Job: give a magnetic door lock something to hold. The lock sits on the cabinet, this piece on the door.
Datum: inner side face of the door's upright tube (x = 0, toward the middle of the door), front plane of the cabinet (y = 0, rearward positive), floor (z = 0).
- Lock face at y -8, covering x 16 to 40 and z 985 to 1,010
- It holds with 300 N, pulling rearward
- The tube is 30 square, from y -36 to -6, with M4 threads at y -24, z 985 and 1,015
- A lip of the door skin lies behind the tube, its front at y -6, and reaches to x 8; stay clear of it
- Indoor air, some damp; 30 a year

An L does this: one leg screwed flat to the tube, the other standing out in front of the lock. It has to be magnetic, which rules out the usual stainless grades, so it is mild steel, laser-cut, bent once and zinc-plated.

The standing leg reaches x 44, which is 4 past the lock, and runs from z 975 to 1,025, so the lock's whole face stays covered if the door hangs a little off. Its rear face lies at y -8 and passes the lip with 2 to spare.

Thickness follows from the pull. At the bend, 300 N x 25 mm = 7,500 N mm acts on 50 x 3²/6 = 75 mm³, which gives 100 MPa against a yield of 235. At 2 mm it would be 225 MPa, too close.

Two holes of 4.5, 30 apart, stop it from turning.

The model, in build123d:

```python
"""Door strike."""

import math
from build123d import *

UP = (0, 0, 1)
DOWN = (0, 0, -1)
RIGHT = (1, 0, 0)
CUT = Mode.SUBTRACT
CLEAR = {3: 3.4, 4: 4.5, 5: 5.5, 6: 6.6}


def grid(dx, dy, about=(0, 0)):
    return [(about[0] + i * dx, about[1] + k * dy) for i in ((-1, 1) if dx else (0,)) for k in ((-1, 1) if dy else (0,))]


def on_x(points, x):
    return [(x, y, z) for y, z in points]


TUBE = 30
MIDDLE_Z = 985
DOOR_BACK = -4
DOOR_SKIN = 2
STILE_Y = DOOR_BACK - DOOR_SKIN - TUBE / 2
STRIKE_THICK = 3
STRIKE_SCREWS = grid(0, 15, (STILE_Y - 3, MIDDLE_Z + 15))


def seat(at, way, turn=0):
    """A place whose z points the given way; its x points right if that way is upright, else up."""
    return Location(Plane(at, x_dir=UP if abs(way[2]) < 0.5 else RIGHT, z_dir=way)) * Rot(0, 0, turn)


def corners(points):
    """The edges (start, middle of an arc or None, end) of a closed outline. A third value rounds that corner or, if negative, chamfers it."""
    ends = []
    for before, here, after in zip(points[-1:] + points[:-1], points, points[1:] + points[:1]):
        p, size = Vector(here[:2]), here[2] if len(here) > 2 else 0
        a, b = (Vector(before[:2]) - p).normalized(), (Vector(after[:2]) - p).normalized()
        half = math.radians(a.get_angle(b)) / 2
        back = size / math.tan(half) if size > 0 else -size
        ends.append((p + a * back, p + (a + b).normalized() * (size / math.sin(half) - size) if size > 0 else None, p + b * back))
    edges = [edge for corner, following in zip(ends, ends[1:] + ends[:1]) for edge in (corner, (corner[2], None, following[0]))]
    return [edge for edge in edges if (edge[0] - edge[2]).length > 1e-4]


def outline(points, plane=Plane.XY):
    return plane * Face(Wire([Edge.make_line(a, b) if m is None else Edge.make_three_point_arc(a, m, b) for a, m, b in corners(points)]))


def bent(points, thick, plane=Plane.XY):
    """The section of a bent sheet along its middle line; a third value is the inside radius of that bend, else one thickness."""
    sides = [], []
    for k, point in enumerate(points):
        p = Vector(point[:2])
        ways = [(Vector(b[:2]) - Vector(a[:2])).normalized() for a, b in zip(points[max(k - 1, 0) : k + 1], points[max(k - 1, 0) + 1 : k + 2])]
        across = (ways[0] + ways[-1]).cross(Vector(DOWN)) * (thick / 2 / (1 + ways[0].dot(ways[-1])))
        turn, radius = ways[0].cross(ways[-1]).Z, point[2] if len(point) > 2 else thick
        for side, hand in zip(sides, (1, -1)):
            q = p + across * hand
            side.append((q.X, q.Y, (radius + thick * (turn * hand < 0)) * (len(ways) > 1)))
    return outline(sides[0] + sides[1][::-1], plane)


def rods(d, points, way, length, mode=Mode.ADD):
    with Locations(*[seat(p, way) for p in points]):
        Cylinder(d / 2, length, align=(Align.CENTER, Align.CENTER, Align.MIN), mode=mode)


def holes(d, points, way, depth):
    rods(d, points, way, depth, CUT)


STRIKE_Y = DOOR_BACK - 4

m = STRIKE_THICK / 2
with BuildPart() as p:
    extrude(bent([(m, STILE_Y - 13), (m, STRIKE_Y - m), (44, STRIKE_Y - m)], STRIKE_THICK, Plane.XY.offset(MIDDLE_Z - 10)), 50, dir=UP)
    holes(CLEAR[4], on_x(STRIKE_SCREWS, 0), RIGHT, STRIKE_THICK)

result = p.part
```
